- Job: carries the two front castors of a driverless lift cart, and the feet of its electrical plates.
- Datum: cart centre line, and the front face of the cross wall behind the part. Sizes in mm, forward positive.
- Below: two beams, 60 wide, centred at ±100, running 310 forward.
- Castors: centres at (±290, 140), each with four M10 screws from below at 80 across by 105 along. The wheel trails its swivel by 55.
- Above: M8 screws for the plates at ±245 and ±335, 42 forward; M8 shell screws at (±425, 30) that need 2 of float; 40 square posts at (±385, 285).
- Cables rise between the beams, close against the wall, in a band 100 wide and 20 deep.
- Room: shell inside at ±468; scanner screws 319 forward.
- Load: 4.4 kN on one castor.
- Indoors; 60 a year.

The castors stand outside the beams, so this plate works as a bracket. With the wheel swivelled outward, the load acts 290 + 55 - 130 = 215 mm from the beam's edge: 4.4 kN x 215 = 946 N m. Over the 310 mm length, 10 mm plate sees 183 MPa, before wall and posts help. An 8 mm plate would see 286, above the yield of S235.

The plate is laser cut and then drilled and tapped. Ten millimetres also gives the M10 castor screws and the M8 foot screws their threads, so no nuts are needed. The shell's holes are 14 mm for their float.

A notch 120 wide and 24 deep at the wall passes the cables. The 110 x 190 window saves weight; it lies between the beams' inner faces, outside the castors' load path. The front edge stops at 310 mm, 9 short of the scanner's screws.

The part in FreeCAD (millimetres):

```python
"""Front deck. y points forward from the cart's middle, so the wall's front face is y = 560; the plate lies on the beams at z = 0."""

import FreeCAD as App
import Part
from FreeCAD import Vector

SHEET = 2
HALF_W = 470
SHELL_LUG_HOLE = 43
DECK_LUG_Y = 590  # the shell's screws, within a hand's reach through openings in the shell's sides
BEAM_L = 870
DECK_T = 10
DECK_W = 455
WALL_Y = 545
THRUST_T = 15
DECK_WINDOW = (110, 190, 20)
DECK_WINDOW_Y = 735
CABLE_WAY = (120, 48, 12)
CASTOR_X, CASTOR_Y, CASTOR_HOLES = 290, 700, (80, 105)
GEAR_PLATE_X = 255
GEAR_PLATE_Y = -632  # here and in FOOT_SCREWS forward is negative
FOOT_SCREWS = [(x, 30) for x in (-10, 80)]
LOOSE = {6: 10, 8: 14, 10: 14}  # holes that leave room to adjust
SIDES = (-1, 1)


def grid(across, along):
    return [(i * across / 2, j * along / 2) for i in SIDES for j in SIDES]


def holes(points, d):
    """Cylinders for holes through the plate."""
    return [Part.makeCylinder(d / 2, DECK_T, Vector(x, y, 0)) for x, y in points]


def outline(corners):
    """A plate through corners (x, y, radius)."""
    points = [Vector(x, y, 0) for x, y, radius in corners]
    shape = Part.Face(Part.makePolygon(points + points[:1])).extrude(Vector(0, 0, DECK_T))
    for x, y, radius in corners:
        middle = Vector(x, y, DECK_T / 2)
        shape = shape.makeFillet(radius, [e for e in shape.Edges if e.CenterOfMass.distanceToPoint(middle) < 0.01])
    return shape


def opening(y, width, length, radius):
    """A block with rounded upright edges, centred on (0, y)."""
    block = Part.makeBox(width, length, DECK_T, Vector(-width / 2, y - length / 2, 0))
    return block.makeFillet(radius, [e for e in block.Edges if abs(e.CenterOfMass.z - DECK_T / 2) < 0.01])


wall_t = THRUST_T
lug_hole = LOOSE[8]
points = [(s * (GEAR_PLATE_X + x), -GEAR_PLATE_Y - y) for s in SIDES for x, y in FOOT_SCREWS]

side = [(DECK_W, WALL_Y + wall_t, 4), (DECK_W, BEAM_L - 40, 10), (DECK_W - 40, BEAM_L, 10)]
plate = outline(side + [(-x, y, r) for x, y, r in side[::-1]])
cuts = [
    opening(WALL_Y + THRUST_T, *CABLE_WAY),  # cable way out of the channel
    opening(DECK_WINDOW_Y, *DECK_WINDOW),
]
cuts += holes([(s * CASTOR_X + x, CASTOR_Y + y) for s in SIDES for x, y in grid(*CASTOR_HOLES)], 10)
cuts += holes([(s * (HALF_W - SHEET - SHELL_LUG_HOLE), DECK_LUG_Y) for s in SIDES], lug_hole)
cuts += holes(points, 8)

result = plate.cut(cuts)
Part.show(result)
```
